We need the dark front piece of a toy drone's body, which holds its two lamp lenses. It's seen first, gets bumped first, and carries no other load.

Positions are x from the centre plane, y toward the tail and z up from the floor.
- It sits on the frame's chin at z 29.5, under a shell whose ceiling is at z 36.35. These two trap it, without screws.
- Behind the chin the frame has a pocket centred at y -51.7, 18.2 mm wide and 1.2 mm front to back, going down to z 26.7. Small ribs in it grip a 1 mm wall.
- Two round lenses, 5 mm across and 4.8 mm long behind a 0.9 mm dome, are glued in from the front at (±19, z 32.9), with the domes' rims at y -57.8.
- Lamps and their leads reach the lenses from behind.
- The body behind it starts at y -51.1.
- Yearly need: 300,000.

Only bumps load it, and they press it back against the body 0.1 mm behind, so the piece is a thin cap that drops into place and is held by its neighbours. It is moulded in black ABS, so it needs no paint. The walls are 1.1 mm, thinning to 0.75 mm where the lenses' bores cut into the top and bottom and to 0.83 mm where they cut into the sides, and the whole back is open for the lamps and their leads. It draws straight forward out of the mould, with no slide.

The body is 6.8 mm high and fills the gap between chin and shell with 0.05 mm to spare. A tab 18 mm wide and 1 mm thick hangs into the frame's pocket and stops the nose from being pulled forward. It ends 0.5 mm above the pocket's floor, which leaves room for the gate's stub on its edge.

Each lens gets a sleeve 3.8 mm long, since a 1.1 mm wall alone would give the glue little to hold and let the lens tilt. The bore is 0.07 to 0.13 mm over the lens. The sleeves run into the top, bottom and side walls, which stiffen them.

The model, in OpenSCAD:

```openscad
// Nose.

$fn = 96;
eps = 0.01;

WALL = 1.0;
DRAFT = 1.0;
RIB_DRAFT = 0.7;
GATE_ROOM = 0.5;  // left for the stub of a gate
GLUE_GAP = 0.1;
FRONT = [73.5, -61, 27, -31];
SEAT_Z = -0.3;  // height of the frame's deck over the front arms' underside, FRONT[2]
DECK_Z = FRONT[2] + SEAT_Z;  // top of the frame's deck, on which the upper shell stands
CHIN = [14.3, -59.6];
CHIN_BOW = 0.8;
CHIN_TOP = 29.5;
NOSE_TOP = 36.3;
NOSE_BACK = -51.2;
NOSE_FACE = -58.6;
NOSE_CORNER = 1.8;
NOSE_WALL = 1.1;
NOSE_TAB = 18;
EYE_X = 19.0;
EYE_Y = -57.8;
EYE_D = 5;
EYE_OUT = 22.4;
EYE_L = 4.8;
EYE_SLEEVE = [7.4, 3.8];  // diameter and length of the socket in which an eye is glued
EYE_Z = (CHIN_TOP + NOSE_TOP) / 2;

// Drafted block with rounded corners, running past the open back by over.
module nose_block(inset, over) {
    deep = NOSE_BACK - NOSE_FACE + 2;
    r = NOSE_CORNER - inset;
    x = EYE_OUT + 0.6 - NOSE_CORNER;
    z = (NOSE_TOP - CHIN_TOP) / 2 - NOSE_CORNER;
    hull()
        for (sx = [1, -1], sz = [1, -1])
            translate([sx * x, NOSE_BACK + over, EYE_Z + sz * z])
                rotate([90, 0, 0])
                    cylinder(h = deep + over,
                             r1 = r + over * tan(RIB_DRAFT),
                             r2 = r - deep * tan(RIB_DRAFT));
}

// Outline from above, with the bowed chin in front.
module nose_outline(inset) {
    half = [
        [CHIN[0] - 0.4 * inset, NOSE_FACE + inset],
        [CHIN[0] + 1.2 - 0.4 * inset, EYE_Y + inset],
        [EYE_OUT - inset, EYE_Y + inset],
        [EYE_OUT + 0.7 - inset, NOSE_BACK],
        [EYE_OUT + 0.7 - inset, NOSE_BACK + 1]
    ];
    c = half[0][0];
    r = (c * c + CHIN_BOW * CHIN_BOW) / (2 * CHIN_BOW);
    a = asin(c / r);
    n = 32;
    polygon(concat(
        half,
        [for (i = [len(half) - 1 : -1 : 0]) [-half[i][0], half[i][1]]],
        [for (i = [1 : n - 1])
            let (t = a * (2 * i / n - 1))
            [r * sin(t), half[0][1] - CHIN_BOW + r * (1 - cos(t))]]
    ));
}

module nose_form(inset, over = 0) {
    intersection() {
        nose_block(inset, over);
        translate([0, 0, DECK_Z])
            linear_extrude(12)
                nose_outline(inset);
    }
}

module eye_seats() {
    r = (EYE_D + GLUE_GAP / 2) / 2;
    h = EYE_L + 1;
    for (s = [1, -1])
        translate([s * EYE_X, EYE_Y - 1, EYE_Z])
            rotate([-90, 0, 0])
                cylinder(h = h, r1 = r + h * tan(0.5), r2 = r);
}

module sleeves() {  // each runs into the side wall
    d = EYE_SLEEVE[0];
    long = EYE_SLEEVE[1];
    intersection() {
        for (s = [1, -1])
            hull()
                for (x = [EYE_X, EYE_X + d])
                    translate([s * x, EYE_Y, EYE_Z])
                        rotate([-90, 0, 0])
                            cylinder(h = long, r1 = d / 2, r2 = d / 2 - long * tan(DRAFT));
        nose_form(NOSE_WALL / 2);
    }
}

module nose() {
    difference() {
        union() {
            difference() {
                nose_form(0);
                nose_form(NOSE_WALL, eps);
            }
            sleeves();
            translate([-NOSE_TAB / 2, NOSE_BACK - WALL, DECK_Z + GATE_ROOM])
                cube([NOSE_TAB, WALL, CHIN_TOP + 0.2 - DECK_Z - GATE_ROOM]);
        }
        eye_seats();
    }
}

nose();
```
